This is the first link of a wafer transfer arm: it swings on a 60 × 76 × 8 mm bearing and carries the elbow post on a parallel axis 280 mm away, under 16 N m of tilt and 5 N m of drive. With heights from the bearing's upper face, a 12 mm wide belt runs from 15 to 27 mm, the post (20 mm spigot, 45 mm flange, four M4 and a 4 mm dowel on a 34 mm circle) sits at 7 mm, the forearm sweeps past at 40 mm, and the bearing's retaining ring, 97 mm across, bolts on at −11 mm with six M3 on an 88 mm circle; on the same circle, six M4 and a 4 mm dowel join the drive's outer shaft to the link through the ring. Two idler sliders, 119 mm from the shoulder, need 16 mm guides and jack screws from outside; a 3 mm stop pin at 37.5 mm radius reaches down to 6 mm; the top stays open for a screwed cover, and round the elbow it takes a ring with three M2.5 on a 75 mm circle; 200 a year.

Stiffness at low mass and two parallel axes decide this part. I mill it from 6061-T6 plate and bore the bearing's seat and the post's hole from the underside in one clamping. But what keeps the post upright is the seat under its flange, which faces up: I mill that from above, with the link clamped down on the undersides that were milled in the first clamping.

The link is a trough, 370 × 98 mm and 30 mm deep. Towards the shoulder the underside steps 6 mm deeper, then 12 mm in all, where the bearing's seat needs the depth. The bearing goes in from below against a lip of 71 mm bore.

With an open top, only the floor resists twist. So it is 12 mm thick, up to 2 mm under the belt, and still 10 mm in a shallow trough along the middle. The walls are mostly 5.5 to 8.5 mm and follow the belt inward to a 62 mm neck.

At the idlers the link widens again. Channels 16 mm wide guide the sliders over a 4 mm floor, the thinnest place, and threaded holes in the side walls take the jack screws. An arc slot 6 mm wide catches the stop pin. The rim has M2.5 threads for the cover and the elbow's ring.

The part in CadQuery (millimetres):

```python
"""Upper link: x from the shoulder to the elbow, z up from its long underside, which lies 1 mm above the bearing's upper face."""

import math
import cadquery as cq

LINK = 280  # from axis to axis, both links
FOLD = 30.8  # between the links, retracted
HEADING = FOLD / 2  # of the hub, when the retracted link lies at 180 degrees
STROKE = 90  # of the shoulder, from retracted to full reach
OVERRUN = 3  # past each end of the stroke, to the stop
LEAD = 0.3  # lead-in chamfer
SEAT_PLAY = 0.01
THREAD_PITCH = {2.5: 0.45, 3: 0.5, 4: 0.7, 5: 0.8}
RUN_OUT = 4  # pitches of core hole under a blind thread
POINT = 140  # of the drills
REAM_STOCK = 0.2
DOWEL = 3
POST_DOWEL = 4
SWING_DOWEL_SEAT = 8
DOWEL_FIT = 0.02  # its hole is reamed so much under size where it is pressed, and over size where it slips
POST_DOWEL_TIGHT = POST_DOWEL - DOWEL_FIT
COVER_THREAD = 7
FLANGE_THREAD = 8
SWING_THREAD = 9


def circle_of(d, count, start=0):
    """Evenly spaced places on a circle of diameter d."""
    turns = [math.radians(start + 360 * k / count) for k in range(count)]
    return [(d / 2 * math.cos(t), d / 2 * math.sin(t)) for t in turns]


def both_sides(*places):
    return [(x, side * y) for x, y in places for side in ((1, -1) if y else (1,))]


SHOULDER_BEARING = (60, 76, 8, 63.5, 71)  # RA6008 UU CC0
ADAPTER_H = 6
NUT_H = 5
HUB_JOURNAL = NUT_H + SHOULDER_BEARING[2]
STOP_R, STOP_ANGLE, STOP_SLOT_W, STOP_SLOT_DEPTH = 37.5, 30, 6, 4.5  # a pin under the hub's rim runs in a slot of the link
RETAINER_SPIGOT_H = 3
RETAINER_CIRCLE = 88
RETAINER_SCREWS = circle_of(RETAINER_CIRCLE, 6)
SWING_BOLTS = circle_of(RETAINER_CIRCLE, 6, 30)  # M4, from the base's outer shaft
SWING_DOWEL = circle_of(RETAINER_CIRCLE, 1, 15)  # stands in the link and clocks that shaft
UPPER_H = 30
SHOULDER_R, ELBOW_R = 49, 41
UPPER_WAIST, UPPER_SHANK, UPPER_NECK = 43.5, 39.5, 31  # half widths
UPPER_STEPS = ((93, 6), (38, 12))  # the underside: up to x, so much deeper; the first step is chamfered
SHOULDER_ROOM_R, ELBOW_ROOM_R = 43.5, 33.5
BAY_FROM, BAY_TO, BAY_Y = 93, 147, 42  # the idlers' bays
ROOM_WAIST, ROOM_SHANK, ROOM_NECK = 35, 32, 24.5
ROOM_CORNER = 6.5
UPPER_LEDGE, UPPER_FLOOR, UPPER_BAY_FLOOR, UPPER_CHANNEL = 12, 10, 9, 4  # beside the trough, in it, under the sliders' ears and tongues
UPPER_TERRACES = ((70, 11), (63, 10), (56, 9))  # from the shoulder up to x, the floor's height
TROUGH_FROM, TROUGH_TO, TROUGH_W = 85, 252, 34
RIM_SCREWS = both_sides((-46, 0), (28, 45.5), (145, 45), (241, 28))  # M2.5, for a long cover that isn't supplied with the arm
JIG_HOLES, JIG_D, JIG_DEPTH = both_sides((70, 39)), 4, 10
UPPER_IDLER = dict(x=119, corner=4, tongue=16, channel_y=14.5, screw=4, screw_x=19.5, screw_y=26, jack=4, jack_z=4.5)
POST_SPIGOT_D = 20
POST_FLANGE_D = 45
POST_SEAT = 6
POST_CIRCLE = 34
POST_SCREWS = circle_of(POST_CIRCLE, 4, 45)
POST_PIN = circle_of(POST_CIRCLE, 1)
ELBOW_RING_SCREWS = circle_of(75, 3)
HUB_Z = ADAPTER_H
SHOULDER_BEARING_Z = HUB_Z + NUT_H
BOSS_DEPTH = UPPER_STEPS[-1][1]
BOSS_Z = SHOULDER_BEARING_Z - RETAINER_SPIGOT_H
SHOULDER_SEAT_H = HUB_Z + HUB_JOURNAL - BOSS_Z


def section(*corners):
    """Half the section of a turned piece: corners (diameter, z)."""
    return cq.Workplane("XZ").polyline([(d / 2, z) for d, z in corners]).close()


def round_off(sketch, corners):
    for x, y, radius in corners:
        if radius:
            sketch.vertices(cq.selectors.NearestToPointSelector((x, y, 0))).fillet(radius).reset()
    return sketch


def link_shape(first_tip, corners, last_tip):
    """An outline that is symmetric about x: corners (x, y, radius) of one side, and a round end through each tip."""
    other = [(x, -y, radius) for x, y, radius in corners]
    outline = cq.Workplane("XY").moveTo(*other[0][:2])
    for side, tip in ((other, last_tip), (corners[::-1], first_tip)):
        for x, y, _ in side[1:]:
            outline = outline.lineTo(x, y)
        outline = outline.threePointArc((tip, 0), (x, -y))
    return round_off(cq.Sketch().face(outline.close().val()), corners + other)


def chord(radius, y):
    return math.sqrt(radius**2 - y**2)


def up_to(sketch, end):
    """The part of a sketch from the shoulder up to x = end."""
    return sketch.push([(end + LINK, 0)]).rect(2 * LINK, 4 * SHOULDER_R, mode="s").reset()


def rounded_rects(places, length, width, radius):
    return cq.Sketch().push(places).rect(length, width).reset().vertices().fillet(radius).reset()


def cutter(corners, up):
    return section(*[(d, depth if up else -depth) for d, depth in corners]).revolve(360, (0, 0), (0, 1))


def blind(d, depth, core, core_depth, up=False):
    """A hole of diameter d, and under it the rest of the drilled core hole with its point."""
    tip = core_depth + core / 2 / math.tan(math.radians(POINT / 2))
    return cutter([(0, 0), (d, 0), (d, depth), (core, depth), (core, core_depth), (0, tip)], up)


def tapped(m, depth, up=False):
    return blind(m, depth, m - THREAD_PITCH[m], depth + RUN_OUT * THREAD_PITCH[m], up)


def reamed(d, depth, up=False):
    return blind(d, depth, round(d, 1) - REAM_STOCK, depth + 1, up)


def holes(places, z, tool):
    return cq.Workplane("XY").pushPoints([(x, y, z) for x, y in places]).eachpoint(lambda loc: tool.val().moved(loc))


def through(places, d):
    return cq.Workplane("XY", origin=(0, 0, -BOSS_DEPTH)).pushPoints(places).circle(d / 2).extrude(BOSS_DEPTH + UPPER_H)


def upper_outline():
    waist, shank = SHOULDER_R - UPPER_WAIST, SHOULDER_R - UPPER_SHANK  # the steps between the widths run at 45 degrees
    return link_shape(-SHOULDER_R, [(0, SHOULDER_R, 0), (34, SHOULDER_R, 1), (34 + waist, UPPER_WAIST, 8.5), (BAY_FROM - waist, UPPER_WAIST, 8.5),
                                    (BAY_FROM, SHOULDER_R, 1), (150, SHOULDER_R, 1), (150 + shank, UPPER_SHANK, 12), (193, UPPER_SHANK, 5),
                                    (213, UPPER_NECK, 20), (LINK - chord(ELBOW_R, UPPER_NECK), UPPER_NECK, 20)], LINK + ELBOW_R)


def upper_room():
    flare = math.radians(9)
    return link_shape(-SHOULDER_ROOM_R, [(SHOULDER_ROOM_R * math.sin(flare), SHOULDER_ROOM_R * math.cos(flare), 0), (UPPER_TERRACES[-1][0], ROOM_WAIST, 0),
                                         (BAY_FROM, ROOM_WAIST, 0), (BAY_FROM, BAY_Y, ROOM_CORNER), (BAY_TO, BAY_Y, ROOM_CORNER), (BAY_TO, ROOM_SHANK, 0),
                                         (194, ROOM_SHANK, 15), (213, ROOM_NECK, 15), (LINK - chord(ELBOW_ROOM_R, ROOM_NECK), ROOM_NECK, 0)], LINK + ELBOW_ROOM_R)


def upper_terrace(end):
    """The part of the room from the shoulder up to x = end."""
    return round_off(up_to(upper_room(), end), [(x, y, ROOM_CORNER) for x, y in both_sides((end, ROOM_WAIST))])


def upper_trough():
    return rounded_rects([((TROUGH_FROM + TROUGH_TO) / 2, 0)], TROUGH_TO - TROUGH_FROM, TROUGH_W, ROOM_CORNER)


def upper_bays():
    """The seats of the sliders' ears."""
    inner = UPPER_IDLER["channel_y"]
    return rounded_rects(both_sides(((BAY_FROM + BAY_TO) / 2, (inner + BAY_Y) / 2)), BAY_TO - BAY_FROM, BAY_Y - inner, ROOM_CORNER)


def channels(idler, bay_y):
    """They guide the sliders' tongues."""
    inner = idler["channel_y"]
    return rounded_rects(both_sides((idler["x"], (inner + bay_y) / 2)), idler["tongue"], bay_y - inner, idler["corner"] + 0.5)


def stop_slot_ends():
    """The angles of its round ends' centres; the pin meets them OVERRUN past each end of the stroke."""
    pin, short = STOP_ANGLE + HEADING - 180, 2 * math.degrees(math.asin((STOP_SLOT_W - DOWEL) / 4 / STOP_R))
    return pin - STROKE - OVERRUN + short, pin + OVERRUN - short


def stop_slot():
    start, end = [math.radians(angle) for angle in stop_slot_ends()]
    middle = (start + end) / 2
    inner, outer = STOP_R - STOP_SLOT_W / 2, STOP_R + STOP_SLOT_W / 2
    tip_r, tip = math.hypot(STOP_R, STOP_SLOT_W / 2), math.atan(STOP_SLOT_W / 2 / STOP_R)

    def at(radius, angle):
        return radius * math.cos(angle), radius * math.sin(angle)

    outline = (
        cq.Workplane("XY")
        .moveTo(*at(outer, start))
        .threePointArc(at(outer, middle), at(outer, end))
        .threePointArc(at(tip_r, end + tip), at(inner, end))
        .threePointArc(at(inner, middle), at(inner, start))
        .threePointArc(at(tip_r, start - tip), at(outer, start))
        .close()
    )
    return cq.Sketch().face(outline.val())


def upper_boss(end):
    """The part of the underside that is deeper, from the shoulder up to x = end."""
    boss = up_to(upper_outline(), end)
    if end < SHOULDER_R:
        boss.circle(SHOULDER_R).clean().reset()
        round_off(boss, [(x, y, 10) for x, y in both_sides((end, chord(SHOULDER_R, end)))])
    return boss


def idler_screws(idler):
    return both_sides(*[(idler["x"] + side * idler["screw_x"], idler["screw_y"]) for side in (-1, 1)])


def jack_hole(idler, floor, bay_y, wall_y, side):
    middle = (idler["x"], side * (bay_y + wall_y - 2) / 2, floor + idler["jack_z"])
    return cq.Workplane("XZ", origin=middle).cylinder(wall_y - bay_y + 2, idler["jack"] / 2)


def at_link_end(places):
    return [(LINK + x, y) for x, y in places]


seat, lip = SHOULDER_BEARING[1] + SEAT_PLAY, SHOULDER_BEARING[4]
link = cq.Workplane("XY").placeSketch(upper_outline()).extrude(UPPER_H)
for end, depth in UPPER_STEPS:
    link = link.union(cq.Workplane("XY").placeSketch(upper_boss(end)).extrude(-depth))
foot, rise = UPPER_STEPS[0]
link = link.cut(cq.Workplane("XZ").polyline([(foot, 0), (foot - rise, -rise), (foot, -rise)]).close().extrude(2 * SHOULDER_R, both=True))
floors = [(upper_room(), UPPER_LEDGE), *[(upper_terrace(x), z) for x, z in UPPER_TERRACES], (upper_trough(), UPPER_FLOOR),
          (upper_bays(), UPPER_BAY_FLOOR), (channels(UPPER_IDLER, BAY_Y), UPPER_CHANNEL), (stop_slot(), UPPER_TERRACES[-1][1] - STOP_SLOT_DEPTH)]
for room, floor in floors:
    link = link.cut(cq.Workplane("XY", origin=(0, 0, floor)).placeSketch(room).extrude(UPPER_H - floor))
# shoulder: the bearing goes in from below, up to a lip
link = link.cut(holes([(0, 0)], -BOSS_DEPTH, cutter([(0, 0), (seat + 2 * LEAD, 0), (seat, LEAD), (seat, SHOULDER_SEAT_H), (lip, SHOULDER_SEAT_H), (lip, UPPER_H), (0, UPPER_H)], up=True)))
link = link.cut(holes(RETAINER_SCREWS, -BOSS_DEPTH, tapped(3, FLANGE_THREAD, up=True)))
link = link.cut(holes(SWING_BOLTS, -BOSS_DEPTH, tapped(4, SWING_THREAD, up=True)))
link = link.cut(holes(SWING_DOWEL, -BOSS_DEPTH, reamed(POST_DOWEL_TIGHT, SWING_DOWEL_SEAT, up=True)))
# elbow: seat of the post
link = link.cut(cq.Workplane("XY", origin=(LINK, 0, POST_SEAT)).circle((POST_FLANGE_D + 1) / 2).extrude(UPPER_LEDGE - POST_SEAT))
link = link.cut(through([(LINK, 0)], POST_SPIGOT_D))
link = link.cut(through(at_link_end(POST_SCREWS), 4))
link = link.cut(through(at_link_end(POST_PIN), POST_DOWEL_TIGHT))
# idlers and rim
link = link.cut(through(idler_screws(UPPER_IDLER), UPPER_IDLER["screw"]))
for side in (1, -1):
    link = link.cut(jack_hole(UPPER_IDLER, UPPER_CHANNEL, BAY_Y, SHOULDER_R, side))
link = link.cut(holes(RIM_SCREWS + at_link_end(ELBOW_RING_SCREWS), UPPER_H, tapped(2.5, COVER_THREAD)))
link = link.cut(holes(JIG_HOLES, UPPER_H, reamed(JIG_D, JIG_DEPTH)))

result = link
```
